We need the base of a 125 g toy car; its front edge hits lane boards. Datum: top face, x forward from the rear axle, y left, mm.

- Upright 2.5 mm plates send tongues down through it: 12 wide at x 0 and 65, y ±21.4, screws 8.6 fore and aft; 4.3 wide at x 2.45 and 11.55, y 10.7, screw x 7; 9.2 wide at x 7, y −17, screws x −0.15 and 14.15. Screws are 2.3, from below.
- Axles lie 6 down at x 0 and 65. Wheels: 35 across, beyond y ±27.9. Right pulleys: 18 across, beyond y −25.3; their belt, at y −27.2, runs 1 above the top face and returns 13 below it. Rear gear: 26 × 1.5, y 17.05 ±0.35.
- Tapping screws hold a battery holder below (x 14.6, 48.2, y −3.4) and a switch above (x −18.4, y 10.4, −17.2).
- Two 1.2 leads rise near x 61, y −3.4.

Room: x −45 to 115, y ±45. Dry; 50,000 yearly.

Everything meets in one plane, so a single flat plate will do: 2.5 mm plywood, laser-cut, with no tool to pay for.

The outline is 138 × 70 mm. It narrows to 50 mm at the wheels, which keeps its edge 0.3 mm clear of the right pulleys at the worst end of their float. Ahead of, between and behind the wheels, skirts and a bumper reach outwards, opened by windows to save weight.

Tongue slots are 0.1 mm wider and longer than their tongues, so a child can plug the plates in. The gear needs 25 mm of length where it passes the underside, and gets a slot 28.6 × 3 mm, which leaves 0.4 mm beside it at either end of the float.

Screws into the uprights pass 2.4 mm holes. Holder and switch screws cut their own thread in 1.8 mm pilots, and the leads share a 3 mm hole. Five more pilots stay empty. The narrowest web, beside the y 10.7 screw, is 1.15 mm.

The part in FreeCAD (millimetres):

```python
"""Chassis. z = 0 is the underside; the top face, which is the brief's datum, lies at z = 2.5."""

import FreeCAD as App
import Part
from FreeCAD import Vector

WHEELBASE = 65
PLY = 2.5
FIT = 0.1  # a slot is this much wider and longer than its tab; PLY is set to each lot of sheet as measured
SLOT_W = PLY + FIT
SIDE_Y = 21.4  # middle of each side plate
CLEAR_D, PILOT_D = 2.4, 1.8
END_PLAY = 0.7
LUG_W = 12
LUG_SCREW_X = 8.6  # each side of the axle
WAIST, BEAM = 25, 35
CHASSIS_HALF = [(-25, 0), (-25, 3.5), (-28, 12), (-34.5, 15), (-34.5, 22), (-28, WAIST), (-23.5, BEAM), (-18.5, BEAM), (-18.5, WAIST),
                (18.5, WAIST), (18.5, BEAM), (38.5, BEAM), (47.5, WAIST), (83, WAIST), (83, BEAM), (90.5, BEAM), (97, WAIST), (94, 20), (103.5, 0)]
TAIL_LOOP = [(-31.5, 16.5), (-31.5, 20.5), (-28.5, 22.3), (-26, 22.3), (-26, 15), (-28.5, 15)]
SKIRT_WINDOW = [(23, WAIST), (23, 30.3), (37, 30.3), (41.5, WAIST)]
CORNER_WINDOW = [(86, WAIST), (86, 32.2), (89.2, 32.2), (94.2, WAIST)]
BUMPER_WINDOW = [(94.5, 0), (90.5, 9), (90.5, 17), (91.7, 17), (99.7, 0)]
GEAR_SLOT_L, GEAR_SLOT_W = 28.6, 3
SPARE_PILOTS = [(31.7, 9), (31.7, -9), (31.7, -17), (61.2, 9), (61.2, -9)]  # these stay empty
LEAD_HOLE_X, LEAD_HOLE_D = 61, 3
SERVICE_Y = -3.4  # line of the holder, the lead hole and the switch
MOTOR_X = 7
MOTOR_FACE_Y = 9.35
MOTOR_L = 25
CLIP_PLAY = 0.1
SHAFT_CLIP_Y = MOTOR_FACE_Y + CLIP_PLAY + PLY / 2
CAP_CLIP_Y = MOTOR_FACE_Y - MOTOR_L - CLIP_PLAY - PLY / 2
SHAFT_TAB_X, SHAFT_TAB_L = 4.55, 4.3
CAP_TAB_L, CAP_SCREW_X = 9.2, 7.15
GEAR_W = 1.5
GEAR_HUB_L = 2
GEAR_Y = SIDE_Y - PLY / 2 - END_PLAY / 2 - GEAR_HUB_L - GEAR_W / 2  # the gear's hub meets the left side plate at the left end of the axle's float
HOLDER_X = 31
HOLDER_SCREWS_X = (-16.4, 17.2)
SWITCH_X, SWITCH_SCREW_Y = -18.4, 13.8


def whole(half):
    """A left half that starts and ends on the middle line, with its right half; an edge that crosses that line squarely stays one edge."""
    points = half + [(x, -y) for x, y in half[-2:0:-1]]
    return [p for k, p in enumerate(points) if p[1] or points[k - 1][0] != p[0]]


def both(window):
    """A window on the left, and its twin on the right."""
    return [window, [(x, -y) for x, y in window]]


def prism(points):
    """An outline, through the thickness of the sheet."""
    wire = Part.makePolygon([Vector(x, y, 0) for x, y in points + points[:1]])
    return Part.Face(wire).extrude(Vector(0, 0, PLY))


def slot(x, y, length, width):
    """A rectangular opening with its middle at x, y."""
    return Part.makeBox(length, width, PLY, Vector(x - length / 2, y - width / 2, 0))


def hole(x, y, diameter):
    """A round opening."""
    return Part.makeCylinder(diameter / 2, PLY, Vector(x, y, 0))


LUG_SCREWS = [(x + k * LUG_SCREW_X, s * SIDE_Y) for x in (0, WHEELBASE) for s in (-1, 1) for k in (-1, 1)]
CLIP_SCREWS = [(MOTOR_X, SHAFT_CLIP_Y), (MOTOR_X - CAP_SCREW_X, CAP_CLIP_Y), (MOTOR_X + CAP_SCREW_X, CAP_CLIP_Y)]
HOLDER_SCREWS = [(HOLDER_X + x, SERVICE_Y) for x in HOLDER_SCREWS_X]
SWITCH_SCREWS = [(SWITCH_X, SERVICE_Y + s * SWITCH_SCREW_Y) for s in (-1, 1)]

openings = [prism(w) for w in both(TAIL_LOOP) + both(SKIRT_WINDOW) + both(CORNER_WINDOW) + [whole(BUMPER_WINDOW)]]
openings += [slot(x, s * SIDE_Y, LUG_W + FIT, SLOT_W) for x in (0, WHEELBASE) for s in (-1, 1)]
openings += [slot(MOTOR_X + s * SHAFT_TAB_X, SHAFT_CLIP_Y, SHAFT_TAB_L + FIT, SLOT_W) for s in (-1, 1)]
openings.append(slot(MOTOR_X, CAP_CLIP_Y, CAP_TAB_L + FIT, SLOT_W))
openings.append(slot(0, GEAR_Y, GEAR_SLOT_L, GEAR_SLOT_W))
openings += [hole(x, y, CLEAR_D) for x, y in LUG_SCREWS + CLIP_SCREWS]
openings += [hole(x, y, PILOT_D) for x, y in HOLDER_SCREWS + SWITCH_SCREWS + SPARE_PILOTS]
openings.append(hole(LEAD_HOLE_X, SERVICE_Y, LEAD_HOLE_D))

chassis = prism(whole(CHASSIS_HALF)[::-1]).cut(openings)

result = chassis
Part.show(result)
```
